Wanted: the piece that joins a wrist joint's reducer to the housing of the next joint. Distances are from the end face of the first housing, positive into it.

- Reducer output: face at +8 mm, 70 mm in diameter, with eight M5 threads on a 54 mm circle and a 6 mm dowel 19.5 mm from the axis. Round it the reducer's case, which doesn't turn with it, begins at +11 mm.
- Lip seal in the first housing: for a 104 mm shaft, 0 to +7 mm.
- Next housing: starts at -1 mm, with a socket 112 mm in bore and 15 mm deep. Eight countersunk M4 screws and a 6 mm dowel come in radially through its 5 mm wall, at -8.5 mm. Both dowels lie at the same angle, each midway between two screws.
- Wires and a 6 mm hose pass through the middle, from a 17 mm tube.
- Load: 229 N m of torque; 35 kg hanging 81 mm outside the first housing.
- 200 a year.

Three diameters must run true to one another: the reducer's pilot, the seal's track and the next housing's spigot. One turned piece of 7075-T6 holds all three.

A 2 mm deep recess centres on the 70 mm output. Since it centres, the dowel hole is a slot along the radius, so the two can't fight. The web behind is 12 mm thick and takes eight M5 screws of class 12.9; those of class 8.8 bear only about 7 kN, which is too little. At 10 kN each they hold 8 x 10,000 x 0.15 x 0.027 = 324 N m by friction, against 229.

The 104 mm land is anodised, since the lip rubs on it. The spigot is 15 mm long with an 8 mm wall, which gives the M4 screws about 7.5 mm of thread. Under peak torque each carries 229 / 0.056 / 8 = 511 N even without the dowel.

The 19 mm cable hole has a 7 mm chamfer on the outer side, where wires and hose bend away.

The part in FreeCAD (millimetres):

```python
"""Small output flange."""

import math
import FreeCAD as App
import Part
from FreeCAD import Vector

Z = Vector(0, 0, 1)
CLEAR = {4: 4.5, 5: 5.5, 6: 6.6, 8: 9, 10: 11, 12: 13.5, 16: 18}
FIT = 0.03  # off the radius of a spigot
LEAD = 0.5  # lead-in chamfer
DOWEL = 6
DOWEL_DEPTH = 6.5
DOWEL_FLOAT = 2
JOINT_GAP = 1
BAND_SEAT = 1

tube = (17, 20)  # cable tube: bore, outside

# z runs from the output end to the cap; the neck points along x
radius = 63
neck_r = 62
neck_end = 80
socket_wall = 5
spigot_wall = 8
radial = (4, 8, 12)  # screws of the neck: thread, count, length
seal = (104, 116)  # the lip seal's bore and outside
reducer = (112, 84, 70, 63.5)  # diameters of flange, body, output and teeth
out_z = 8
output_screws = (5, 8, 20, 54)  # thread, count, length, circle

band_w = neck_end - radius - 2
band_r = neck_r - BAND_SEAT
socket_r = band_r - socket_wall
land = seal[0]
dowel_circle = output_screws[3] - 3 * output_screws[0]

WEB_Z = -4  # face of an output flange under its screws
PILOT = 2  # depth of the recess that centres on a reducer's output


def polar(radius, degrees, z=0):
    return Vector(radius * math.cos(math.radians(degrees)), radius * math.sin(math.radians(degrees)), z)


def spaced(count):
    """Angles of a screw circle, the first half a step from x."""
    return [(k + 0.5) * 360 / count for k in range(count)]


def circle_of(diameter, angles, z, way=Z):
    """Places on a circle about z, each looking along way."""
    return [(polar(diameter / 2, a, z), way) for a in angles]


def radial_places(radius, z):
    """Places of the radial screws of a neck, looking outward."""
    return [(polar(radius, a, z), polar(1, a)) for a in spaced(radial[1])]


def pin_place(radius, z, angle=0):
    """Place of a neck's dowel, between two of its screws."""
    return polar(radius, angle, z), polar(1, angle)


def broken(points):
    """An outline in which a corner (a, b, c) is chamfered by c."""
    result = []
    for k, point in enumerate(points):
        if len(point) == 2:
            result.append(point)
            continue
        for other in (points[k - 1], points[(k + 1) % len(points)]):
            share = point[2] / math.dist(point[:2], other[:2])
            result.append((point[0] + (other[0] - point[0]) * share, point[1] + (other[1] - point[1]) * share))
    return result


def turned(points):
    """A solid about z from its half section (radius, z)."""
    corners = [Vector(r, 0, z) for r, z in broken(points)]
    section = Part.Face(Part.makePolygon(corners + corners[:1]))
    return section.revolve(Vector(0, 0, 0), Z, 360)


def drill(places, diameter, depth):
    return [Part.makeCylinder(diameter / 2, depth, point, way * -1) for point, way in places]


def drill_spigot(z, pin_angle=0):
    return (drill(radial_places(socket_r, z), radial[0], spigot_wall + 1)
            + drill([pin_place(socket_r, z, pin_angle)], DOWEL, spigot_wall + 1))


def output_face():
    """The inside of whatever is screwed to a reducer's output, from the cable bore to the rim of its pilot."""
    return [(tube[0] / 2 + 1, out_z), (reducer[2] / 2, out_z), (reducer[2] / 2, out_z + PILOT, LEAD)]


def output_holes(z):
    return circle_of(output_screws[3], spaced(output_screws[1]), z, Z * -1)


def dowel_slot(z):
    """The pilot centres, so the reducer's dowel is free along the radius"""
    x, r = dowel_circle / 2, DOWEL / 2
    x1, x2 = x - DOWEL_FLOAT / 2, x + DOWEL_FLOAT / 2
    slot = Part.Wire([
        Part.LineSegment(Vector(x1, -r, z), Vector(x2, -r, z)).toShape(),
        Part.Arc(Vector(x2, -r, z), Vector(x2 + r, 0, z), Vector(x2, r, z)).toShape(),
        Part.LineSegment(Vector(x2, r, z), Vector(x1, r, z)).toShape(),
        Part.Arc(Vector(x1, r, z), Vector(x1 - r, 0, z), Vector(x1, -r, z)).toShape(),
    ])
    return Part.Face(slot).extrude(Vector(0, 0, -DOWEL_DEPTH))


def output_flange_section():
    spigot, hollow, end = socket_r - FIT, socket_r - spigot_wall, -JOINT_GAP - band_w
    outside = [(spigot, end, LEAD), (spigot, -JOINT_GAP, LEAD), (land / 2, -JOINT_GAP), (land / 2, out_z + PILOT, 1)]
    inside = [(hollow, end, LEAD), (hollow, WEB_Z), (tube[0] / 2 + 1, WEB_Z, 7), *output_face()]
    return outside + inside[::-1]


z = -JOINT_GAP - band_w / 2
flange = turned(output_flange_section())
flange = flange.cut(drill(output_holes(WEB_Z), CLEAR[output_screws[0]], out_z - WEB_Z))
flange = flange.cut(dowel_slot(out_z))
flange = flange.cut(drill_spigot(z))

result = flange
Part.show(result)
```
